We need the lower half of a toy cat's chest, 100,000 a year. Origin on the shoulder shaft, x to the cat's left, y to the tail, z up.

The upper half meets it at z = 0, on a curve through (0, −32), (±19, −29), (±31.5, −19) and (±28.5, 36), cut flat at x = ±33.5 and y = 42. The upper half has a 1.3 deep rebate, 0.95 inside its edge. Its four screw bosses, at (±21.5, −22.5) and (±21.5, 32.5), end at z = 1.3; thread-forming screws, 2.3 × 8 with 4.4 heads, come from below.

Leg hubs of 22 turn on the x axis in both flanks; leg discs turn at x = ±33.8. A hollow journal, 16 square, leaves through the rear wall on the y axis and mustn't turn; its 25 square flange lies inside. The gearbox reaches down to z = −26.6 near y = 0, stands on two feet at (±19.4, 22, −10), held by the same screws, and passes on 0.55 N m about the shaft. A circuit board, 40 × 23 × 1.2, stands crosswise with its front at y = −17.7, from z = −21 to 2; a rib in the upper half ends 0.3 above it.

The shell has to locate five things and close on them in one go, so everything loads from above and the mould opens straight along z. ABS, injection moulded, with 2.0 walls and 1° of draft, gives a tough shell, and a fair skin, as the gearbox's bosses are cored right down to the belly wall.

The hub bores are halves of 22.3, and the rear socket is half of a 16.1 square, which keeps the journal from turning. Two ribs behind the journal's flange hold it against the end wall. A 1.3 high lip enters the upper half's rebate and aligns the seam.

The gearbox's torque comes to 0.55 N m/22 mm = 25 N at its feet, or 12.5 N each, so they stand on 4.8 bosses with 1.8 pilot holes. Holes 7.5 deep would hold the screws, but the bosses are about 15 high: below such holes, solid plastic 5 thick would meet the 2.0 wall and leave sink marks in the belly. So the holes go 15 deep, and the bosses meet the wall as rings 1.8 thick. That is still 0.9 of the wall, where about 0.6 is the usual limit, so faint sink marks may remain under them. The board slides into two slotted posts and needs no screws, as the upper half's rib keeps it down. Wells of 5.2 sink the closing screws' heads, with 2.0 of plastic under each. A shallow badge and a belly panel are recessed outside.

CAD program (build123d, mm):

```python
"""Lower chest shell."""

import math
from functools import cache
from build123d import *

WALL = 2.0
LEG_WALL = 1.6
DRAFT, RIB_DRAFT = 1.0, 0.6
PLAY = 0.3
LIP = 1.3
LIP_FROM = 1.05
PILOT = 1.8
CLEAR = 2.6
WELL = 5.2
BOSS = 4.8
PILOT_DEEP = 7.5
FLANK = 33.5
CHEST = ((0, -32), (19, -29), (31.5, -19), (36.5, -2), (34.5, 18), (28.5, 36), (17, 50), (0, 55))
CHEST_BELLY = ((0, 0), -33, 2.6)
CHEST_END = 42
RUMP = ((0, -70), (20, -61), (31.5, -39), (34.3, -18), (35.3, 1), (32, 23), (20, 39), (0, 45))
CHEST_SCREWS = ((21.5, -22.5), (-21.5, -22.5), (21.5, 32.5), (-21.5, 32.5))
BADGE_WIDE, BADGE_TOP, BADGE_BOTTOM, BADGE_DEEP = 23, -9, -19.5, 0.8
BELLY_PANEL, BELLY_PANEL_AT, BELLY_PANEL_DEEP = (36, 38), (0, 4), 0.4
WAIST_JOURNAL = 16
WAIST_FLANGE = 25
WAIST_CLAW = (9.5, 14, 6)  # ribs behind the flange in the chest: from and to in x, and how far their tips lie below the seam
HEAD = ((0, 0), (19, 1.7), (36, 9.5), (43.3, 24), (41.8, 42), (39.5, 58), (32, 73), (17, 81), (0, 83))
VISOR = ((0, 33.3), (13, 31.6), (23, 29.8), (30.5, 30.4), (34.7, 34.5), (36, 42), (35.2, 50), (31.5, 55.5), (24, 60), (14, 62.7), (0, 64))
NOSE = ((0, 24.3), (2.6, 25.3), (5.3, 28), (5.6, 30.2), (3.2, 31.3), (0, 31.5))
HEART = ((0, -5.5), (3.3, -4.2), (5.8, -1), (6.2, 2.5), (4.3, 5), (1.9, 4.9), (0, 4))
BOARD_THICK = 1.2
DRIVER_BOARD, DRIVER_BOARD_AT = (40, 23), (-17.7, -9.5)
HUB_JOURNAL = 22
CASE_EAR = (22, -10)
CASE_EAR_REACH = 19.4


def both_sides(half):
    return (*half, *((-x, y) for x, y in half[-2:0:-1]))


CHEST, RUMP, HEAD, VISOR, NOSE, HEART = map(both_sides, (CHEST, RUMP, HEAD, VISOR, NOSE, HEART))
SLOPE = math.tan(math.radians(DRAFT))
FAR = 50  # beyond any wall


def inset_points(outline, inset, count=40):
    """Evenly spaced points of the closed curve through the outline, moved inward."""
    curve = Edge.make_spline([Vector(*p) for p in outline], periodic=True)
    return [curve @ (k / count) + Vector(0, 0, inset).cross(curve % (k / count)) for k in range(count)]


def contour(points, z=0):
    return Wire([Edge.make_spline([p + Vector(0, 0, z) for p in points], periodic=True, parameters=list(range(len(points) + 1)))])


def shoulder_curve(fullness, count, last):
    """Width and height along a quarter of a superellipse."""
    angles = [math.radians(last * k / (count - 1)) for k in range(count)]
    return [(math.cos(a) / (r := (math.cos(a) ** fullness + math.sin(a) ** fullness) ** (1 / fullness)), math.sin(a) / r) for a in angles]


@cache
def dome(outline, crown, high, fullness, inset=0, past=0):
    """A drafted dome on the outline, up or down to its crown; it may start past the seam."""
    rim, crown, rise = inset_points(outline, inset), Vector(*crown), abs(high) - inset + past
    return Solid.make_loft([contour([crown + (p - crown) * wide * (1 - 1.5 * SLOPE * up * rise / (p - crown).length) for p in rim], math.copysign(1, high) * (up * rise - past))
                            for wide, up in shoulder_curve(fullness, 15, 86)])


@cache
def prism(outline, inset, tip, root, draft=DRAFT):
    """The inset outline at z = tip, growing by the draft toward z = root."""
    grown = inset - abs(root - tip) * math.tan(math.radians(draft))
    return Solid.make_loft([contour(inset_points(outline, inset), tip), contour(inset_points(outline, grown), root)], ruled=True)


def stud(at, d, tip, root, draft=DRAFT):
    """A round boss or hole: d at z = tip, growing by the draft toward z = root."""
    plane, long = Plane((*at, tip), x_dir=(1, 0, 0), z_dir=(0, 0, root - tip)), abs(root - tip)
    return Solid.make_cone(d / 2, d / 2 + long * math.tan(math.radians(draft)), long, plane) if draft else Solid.make_cylinder(d / 2, long, plane)


def hole(at, d, start, end):
    return stud(at, d, start, end, 0)


def rib(xs, ys, tip, root, draft=RIB_DRAFT):
    """A rib or pocket between two x and two y at z = tip, growing by the draft toward z = root."""
    (x0, x1), (y0, y1), grow = sorted(xs), sorted(ys), abs(root - tip) * math.tan(math.radians(draft))
    plane = Plane(((x0 + x1) / 2, (y0 + y1) / 2, tip), x_dir=(1, 0, 0), z_dir=(0, 0, root - tip))
    return Solid.extrude_taper(Face.make_rect(x1 - x0, y1 - y0, plane), (0, 0, root - tip), -draft) if grow else Solid.make_box(x1 - x0, y1 - y0, abs(root - tip), Plane((x0, y0, min(tip, root))))


def block(xs, ys, zs):
    return rib(xs, ys, *zs, 0)


def rounded(at, size, radius, tip, root, draft=DRAFT):
    """A rounded rectangle or slot at z = tip, growing by the draft toward z = root."""
    with BuildPart() as shape:
        with BuildSketch(Plane((*at, tip), x_dir=(1, 0, 0), z_dir=(0, 0, root - tip))):
            RectangleRounded(*size, min(radius, min(size) / 2 - 0.2))
        extrude(amount=abs(root - tip), taper=-draft)
    return shape.part.solid()


def along_x(d, start, end, y=0, z=0):
    return Solid.make_cylinder(d / 2, abs(end - start), Plane((start, y, z), z_dir=(end - start, 0, 0)))


def along_y(d, start, end, x=0, z=0):
    return Solid.make_cylinder(d / 2, abs(end - start), Plane((x, start, z), z_dir=(0, end - start, 0)))


def seam_step(outline, inset, high, limits=None):
    """The lip on one shell's seam, or the rebate in the other's, before the shell is hollowed."""
    step = prism(outline, inset, 0, high, 0)
    return step & block((inset - FLANK, FLANK - inset), (limits[0] + inset, limits[1] - inset), (-FAR, FAR)) if limits else step


def cut(*shapes):
    add(shapes, mode=Mode.SUBTRACT)


CHEST_LIMITS = (-FAR, CHEST_END)
WAIST_ROOT = -WALL - SLOPE * WAIST_FLANGE / 2


def torso_half(outline, shape, limits, inset):
    """A dome with flat flanks and a flat end at the waist."""
    lean = FAR * SLOPE + inset
    flats = rib((lean - FLANK, FLANK - lean), (limits[0] + lean, limits[1] - lean), math.copysign(FAR, shape[1]), -math.copysign(3, shape[1]), DRAFT)
    return dome(outline, *shape, inset, LIP + 0.2 if inset and shape[1] < 0 else 0) & flats


def wells(places, seat, inset):
    """Screw wells from below, up to the seat of the head."""
    return [stud(at, WELL + 2 * inset, seat + inset, -FAR, RIB_DRAFT) for at in places]


def pilots(places, mouth=0, way=1, deep=PILOT_DEEP, d=PILOT):
    return [stud(at, d, mouth - way * 0.1, mouth + way * deep, -RIB_DRAFT) for at in places]


def notch(d, start, end, side, along="x"):
    """Half of a bore in a shell's seam; side is the way to that shell's crown."""
    across, height = (-d / 2, d / 2), (0, -side * 2 * LIP)
    return along_x(d, start, end) + block((start, end), across, height) if along == "x" else along_y(d, start, end) + block(across, (start, end), height)


def hub_bores(side, extra=0):
    return [notch(HUB_JOURNAL + PLAY + extra, x * (FLANK - WALL - 1), x * (FLANK + 3), side) for x in (1, -1)]


def waist_socket(side, extra=0):
    """Half of the journal's square seat in the chest's end."""
    half = WAIST_JOURNAL / 2 + 0.05 + extra
    return rib((-half, half), (CHEST_END - WALL - 1, CHEST_END + 3), side * half, -side * 2 * LIP)


def flange_claws(side):
    """Two ribs that keep the journal's flange flat against the chest's end wall."""
    (inner, outer, high), edge, back = WAIST_CLAW, WAIST_FLANGE / 2, CHEST_END + WAIST_ROOT - LEG_WALL
    slot = rib((-edge - 0.05, edge + 0.05), (back + 0.1, FAR), side * 2 * edge, 0)
    return [rib((x * inner, x * outer), (back - 1.3, CHEST_END), side * high, side * FAR) - slot for x in (1, -1)]


@cache
def chest_lower_body(inset=0):
    return torso_half(CHEST, CHEST_BELLY, CHEST_LIMITS, inset) - wells(CHEST_SCREWS, LIP - WALL, inset)


GEARBOX_SEATS = [(side * CASE_EAR_REACH, CASE_EAR[0]) for side in (1, -1)]

edge, (front, middle) = DRIVER_BOARD[0] / 2, DRIVER_BOARD_AT
with BuildPart() as room:
    add(chest_lower_body(WALL))
    cut(*(stud(at, BOSS, CASE_EAR[1], -FAR, RIB_DRAFT) for at in GEARBOX_SEATS), *flange_claws(-1))
    for side in (1, -1):  # slotted posts for the driver board
        post = rib((side * (edge - 1.2), side * (edge + 1.8)), (front - 1.8, front + BOARD_THICK + 1.5), -1, -FAR)
        cut(post - rib((0, side * (edge + 0.25)), (front - 0.15, front + BOARD_THICK + 0.15), middle - DRIVER_BOARD[1] / 2, 0, RIB_DRAFT))
with BuildPart() as badge:
    with BuildSketch(Plane.XZ.offset(15)):
        with Locations((0, (BADGE_TOP + BADGE_BOTTOM) / 2 - 3)):
            Trapezoid(BADGE_WIDE + 2, BADGE_TOP - BADGE_BOTTOM + 6, 86)
        fillet(vertices(), 3.5)
    extrude(amount=25)
    cut(Pos(0, 1.7 * BADGE_DEEP, -2.6 * BADGE_DEEP) * dome(CHEST, *CHEST_BELLY))
with BuildPart() as shell:
    add(chest_lower_body())
    cut(badge.part, rounded(BELLY_PANEL_AT, BELLY_PANEL, 8, -20, -FAR) - dome(CHEST, *CHEST_BELLY, BELLY_PANEL_DEEP))
    add(seam_step(CHEST, LIP_FROM, LIP, CHEST_LIMITS))
    cut(room.part)
    cut(*hub_bores(-1), waist_socket(-1), *pilots(GEARBOX_SEATS, CASE_EAR[1], -1, 15), *(hole(at, CLEAR, -WALL, LIP + 1) for at in CHEST_SCREWS))

result = shell.part
```
